At the top of a lift cylinder's rod sits a steel block 108 mm wide with a 25 mm cross bore, and one axle through it carries a chain sheave on each side. Each sheave is 88 mm wide, starts 1 mm from the block, has bronze bushes of 25 mm bore and is pulled down with 24 kN, 20 mm from the block's face. An M6 screw enters the block level, at mid-width, to keep the axle from turning, and a 38 mm cap with a 9 mm hole closes one end. The yearly need is 60.

Both sheaves overhang, so the axle bends most at the block's faces: 24 kN x 20 mm = 480 N m, or 315 MPa at 24.95 mm. Tempered 42CrMo4 carries this. The surface is induction-hardened and ground for the bushes, but not as far as the end thread.

Block, sheaves and gaps add up to 287 mm. The shank is 287.5 mm, so the cap closes on the axle and the sheaves stay free.

Turning is stopped by a 6.6 mm cross hole at mid-length that takes the tip of the M6 screw. It lies level, where vertical bending causes almost no stress, and takes only about 3% off the section's stiffness. With the lock inside the block, the head needs no screw of its own. It is a plain disc, 38 mm across and 6 mm thick, that keeps the first sheave on.

The model, in build123d:

```python
"""Crosshead pin."""

from build123d import *

PITCH = {3: 0.5, 4: 0.7, 5: 0.8, 6: 1, 8: 1.25, 10: 1.5, 12: 1.75, 16: 2, 20: 2.5, 24: 3}
CLEAR = {3: 3.4, 4: 4.5, 5: 5.5, 6: 6.6, 8: 9, 10: 11, 12: 13.5, 16: 17.5}
RUN = 0.05
PIN_D = 25
PIN_HEAD_D = 38
PIN_HEAD = 6
PIN_PLAY = 0.5


def pair(half, centre=0):
    return (centre - half, centre + half)


WALL = 12
SHEAVE_W = 88
CROSSHEAD_W = 108
CLEVIS_W = 60


def boss(d, z0, z1, at=((0, 0),), plane=Plane.XY, mode=Mode.ADD):
    with BuildSketch(plane.offset(z0)) as sketch:
        with Locations(*at):
            Circle(d / 2)
    extrude(sketch.sketch, amount=z1 - z0, dir=plane.z_dir, mode=mode)


def holes(at, d, z0, z1, plane=Plane.XY):
    boss(d, z0, z1, at, plane, Mode.SUBTRACT)


def turned(profile, plane=Plane.XY, mode=Mode.ADD):
    """Revolves (radius, z) about the plane's normal."""
    with BuildSketch(Plane(plane.origin, plane.x_dir, -plane.y_dir)) as sketch:
        Polygon(*profile, align=None)
    revolve(sketch.sketch, Axis(plane.origin, plane.z_dir), mode=mode)


def drill_depth(d, depth):
    return depth + 3 * PITCH[d]


def tapped(at, d, depth, plane):
    """Blind threads under the plane, with the tap drill's hole and point below them."""
    core, deep = (d - PITCH[d]) / 2, drill_depth(d, depth)
    for u, v in at:
        turned([(0, 0), (d / 2, 0), (d / 2, -depth), (core, -depth), (core, -deep), (0, -deep - 0.6 * core)], plane.shift_origin(plane.from_local_coords((u, v, 0))), Mode.SUBTRACT)


def make_pin(grip, head=PIN_HEAD_D):  # z = 0 is under the head; an end cap is screwed to its tip
    r = (PIN_D - RUN) / 2
    with BuildPart() as pin:
        turned([(0, -PIN_HEAD), (head / 2 - 1, -PIN_HEAD), (head / 2, 1 - PIN_HEAD), (head / 2, 0), (r, 0), (r, grip - 1), (r - 1, grip), (0, grip)])
        tapped([(0, 0)], 8, 15, Plane.XY.offset(grip))
    return pin.part


GRIPS = {"Strut pin": CLEVIS_W, "Sheave pin": SHEAVE_W + 2 * WALL + 2, "Crosshead pin": CROSSHEAD_W + 2 * SHEAVE_W + 3}
grip = GRIPS["Crosshead pin"] + PIN_PLAY

blank = make_pin(grip)
with BuildPart() as pin:
    add(blank)
    holes([(0, (grip - PIN_PLAY) / 2)], CLEAR[6], *pair(PIN_D / 2), Plane.YZ)

result = pin.part
```
